- Covers the deck of a round floor robot. The owner sees it, wipes it and presses on it.
- Datum: body centre, X forward, Y left, Z = 0 on the flat deck that carries it.
- Behind X −22.5 it lies in a recess of radius 158.3 mm, 2 mm deep, and ends flush.
- Ahead of that, a bumper flange slides on the same deck. Its inner edge has radius 157.4 about X 1.6. It moves 4 mm back and 3 mm to each side, never both in full at once, and its ends reach back to X −19.5.
- A turret 73 mm across passes through the centre; two 13 mm keys at X 108, Y ±10.
- The deck has slots 8.8 × 2.5 mm at (100, ±110), (−20, ±149) and (−105, ±105), each running from 2.4 mm inboard of that point to 0.1 mm outboard of it. Outboard of each is a ledge facing down, 8.9 mm below the deck.
- No screws may show.
- 60,000 a year.

The deck supports the panel almost all over, so it need only be a hard, tough skin. Polycarbonate from a polished mould gives the surface directly and has the stretch that snap hooks need.

It is 2 mm thick, to end flush. Behind X −23.5 its radius is 158, filling the recess with 0.3 mm of play. In front it is cut back to 154: the flange then keeps about 1 mm of clearance when pushed fully back and 0.4 mm at the flank when pushed fully sideways.

The turret's hole is 73.7 mm and the keys' holes are 13.5 mm, so neither rubs. A 0.4 mm chamfer takes the sharpness off the upper edge.

Six hooks, 8 mm wide, catch the ledges by 0.5 mm, 9 mm down. Going in, each bends by that much: 1.5 × 1.0 × 0.5 / 9² is 0.9 % strain, which polycarbonate stands. The barbs point outboard, so a slide on each side of the mould forms them.

The hooks are 1.0 mm thick at the root, half the panel's 2 mm. Roots of 1.4 mm, 70 % of it, would leave sink marks in the polished face above them.

The part in CadQuery (millimetres):

```python
"""Top panel."""

import math
import cadquery as cq

DRAFT = 0.7
DECK_Z = 73
GAP_X = -22.5
PANEL_R = 158
PANEL_Z = 71
PANEL_FRONT_R = 154                                          # it leaves the deck's rim bare for the bumper's flange to slide on
CAP_R = 36.25
PANEL_CLIPS = [(x, s * y) for x, y in ((100, 110), (-20, 149), (-105, 105)) for s in (-1, 1)]
CLIP_Z = 62
KEYS_X = 108
KEYS_Y = 10
KEY_D = 13


def snap_hook(length, width, barb=0.6, ramp=0, thick=1.2):
    """An arm that rises from Z = 0 behind the YZ plane; its barb points to +X and catches at Z = length. With a ramp that high, a pull frees it."""
    lean, crest = length * math.tan(math.radians(1)), length + ramp
    side = [(-lean - thick - 0.2, -0.5), (-lean, -0.5), (0, length), (barb, crest), (barb, crest + 0.6), (-0.4, crest + 2.6), (-thick + 0.1, crest + 2.6)]
    taper = cq.Workplane("XY").workplane(offset=-1).rect(8, width).extrude(crest + 5, taper=DRAFT)
    return cq.Workplane("XZ").polyline(side).close().extrude(width, both=True).intersect(taper)


SIDES = (-1, 1)


def make_top_panel():
    """Its underside on Z = 0."""
    thick = DECK_Z - PANEL_Z
    step_x = GAP_X - 1
    rear_y = math.sqrt(PANEL_R**2 - step_x**2)
    front_y = math.sqrt(PANEL_FRONT_R**2 - step_x**2)
    panel = (
        cq.Workplane("XY")
        .moveTo(step_x, rear_y)
        .threePointArc((-PANEL_R, 0), (step_x, -rear_y))
        .lineTo(step_x, -front_y)
        .threePointArc((PANEL_FRONT_R, 0), (step_x, front_y))
        .close()
        .extrude(thick)
        .faces(">Z").edges().chamfer(0.4)
        .pushPoints([(0, 0)]).circle(CAP_R + 0.6).cutBlind(thick)
        .pushPoints([(KEYS_X, s * KEYS_Y) for s in SIDES]).circle((KEY_D + 0.5) / 2).cutBlind(thick)
    )
    # the hooks are 1.0 thick at the root, half the wall, so that no sink marks show above them
    hook = snap_hook(PANEL_Z - CLIP_Z, 8, thick=0.8).rotate((0, 0, 0), (1, 0, 0), 180)
    for x, y in PANEL_CLIPS:
        panel = panel.union(hook.rotate((0, 0, 0), (0, 0, 1), math.copysign(90, y)).translate((x, y, 0)))
    return panel


result = make_top_panel()
```
